A camera and a ring light look down on a belt from a ceiling post. One part should hold both to the post.

Datum: lens axis, z = 0 on the ring light's top face.
- Ring light, hung beneath: Ø296, 0.83 kg; M5 threads at (−5, ±72) and (72, ±36).
- Camera: 0.52 kg, its flat back at x = −45; M4 threads at y = ±25, z = 65 and 125. Its body starts at z = 44; the Ø40 lens reaches down to z = −6.
- Post: box tube 80 mm wide, its front face at x = −51; M6 screws at y = ±29, z = 32 and 158. Holes for Ø5 dowels at y = 0, z = 32 and 158. The post has recesses for the M4 heads.
- After removal the camera must return to its old aim.
- No load but the weight, and no visible shaking.
- Dry hall; 150 a year.

The light needs a level face and the camera an upright one, so a single bend makes the part. The 6 mm between camera and post sets the sheet: 5052-H32, cut by laser and bent at an inner radius of 9 mm.

At that thickness it hardly gives. The foot is 170 mm wide, and the light's 8 N at 51 mm bends it by about 0.002 mm. The upright keeps the full width up to z = 35 and then tapers to the post's 80 mm at its top, 172 mm up. The foot narrows the same way toward its outer screws and stays well inside the light's outline.

A 46 mm hole lets the lens through with 3 mm all round. The two dowel holes are reamed slightly under size, so the dowels stay in this part. Camera and bracket then come off together and go back to the same aim. The small holes are drilled in a jig after bending, since a bend shifts whatever was cut before it.

CAD program (FreeCAD, mm):

```python
"""Camera bracket."""

import math

import FreeCAD as App
import Part
from FreeCAD import Vector

CLEARANCE = {3: 3.4, 4: 4.5, 5: 5.5, 6: 6.6, 8: 9.0, 10: 11.0}
LEAD_IN = 0.5
PIN_GRIP = 0.03
BEND_RATIO = 1.5
LIGHT_SCREWS = [(x, s * y) for x, y in ((-5, 72), (72, 36)) for s in (-1, 1)]
CAMERA_BACK = -45
CAMERA_SCREWS = [(y, z) for y in (-25, 25) for z in (65, 125)]
CAMERA_PLATE = ((15, 85), (86, 46), (86, -46), (15, -85))  # corners beyond the bend
CAMERA_SHEET, CAMERA_STAND, CAMERA_STAND_W, CAMERA_SHOULDER, LENS_HOLE = 6, 172, 80, 35, 46
POST_BOLTS = [(y, z) for y in (-29, 29) for z in (32, 158)]
POST_PINS = [(0, z) for z in (32, 158)]
SIDES = (-1, 1)
DOWN = Vector(0, 0, -1)
FORWARD = Vector(1, 0, 0)


def bore(d, depth, place, direction):
    return Part.makeCylinder(d / 2, depth, place, direction)


def lead_in(d, place, direction):
    return Part.makeCone(d / 2 + LEAD_IN, d / 2, LEAD_IN, place, direction)


def seat(d, depth, place, direction):
    return [bore(d, depth, place, direction), lead_in(d, place, direction)]


def polygon(corners):
    return Part.Face(Part.makePolygon([*corners, corners[0]]))


def angle_section(foot, height, t):
    """A sheet bent up square, from its outer corner."""
    inner = BEND_RATIO * t
    outer = inner + t

    def bend(r):
        mid = outer - r * math.sqrt(0.5)
        return Part.Arc(
            Vector(outer - r, 0, outer), Vector(mid, 0, mid), Vector(outer, 0, outer - r)
        ).toShape()

    upright = Part.makePolygon([
        Vector(0, 0, outer), Vector(0, 0, height), Vector(t, 0, height), Vector(t, 0, outer),
    ])
    flat = Part.makePolygon([
        Vector(outer, 0, t), Vector(foot, 0, t), Vector(foot, 0, 0), Vector(outer, 0, 0),
    ])
    return Part.Face(Part.Wire([*upright.Edges, bend(inner), *flat.Edges, bend(outer)]))


def make_camera_bracket():
    """About the lens's axis, z = 0 on the ring light."""
    back, half, reach = CAMERA_BACK - CAMERA_SHEET, CAMERA_PLATE[0][1], max(x for x, y in CAMERA_PLATE)
    section = angle_section(reach - back, CAMERA_STAND, CAMERA_SHEET)
    section.translate(Vector(back, -half, 0))
    part = section.extrude(Vector(0, 2 * half, 0))

    cuts = []
    for s in SIDES:
        (x1, y1), (x2, y2) = CAMERA_PLATE[:2]
        cuts.append(polygon([
            Vector(x1, s * y1, 0),
            Vector(reach, s * half, 0),
            Vector(x2, s * y2, 0),
        ]).extrude(Vector(0, 0, CAMERA_SHEET)))
        cuts.append(polygon([
            Vector(back, s * half, CAMERA_SHOULDER),
            Vector(back, s * half, CAMERA_STAND),
            Vector(back, s * CAMERA_STAND_W / 2, CAMERA_STAND),
        ]).extrude(Vector(-back, 0, 0)))

    cuts.append(bore(LENS_HOLE, CAMERA_SHEET, Vector(0, 0, CAMERA_SHEET), DOWN))
    for x, y in LIGHT_SCREWS:
        cuts.append(bore(CLEARANCE[5], CAMERA_SHEET, Vector(x, y, CAMERA_SHEET), DOWN))
    for holes, d in ((CAMERA_SCREWS, CLEARANCE[4]), (POST_BOLTS, CLEARANCE[6])):
        for y, z in holes:
            cuts.append(bore(d, CAMERA_SHEET, Vector(back, y, z), FORWARD))
    for y, z in POST_PINS:
        cuts.extend(seat(5 - PIN_GRIP, CAMERA_SHEET, Vector(back, y, z), FORWARD))

    for tool in cuts:
        part = part.cut(tool)
    return part.removeSplitter()


result = make_camera_bracket()
Part.show(result)
```
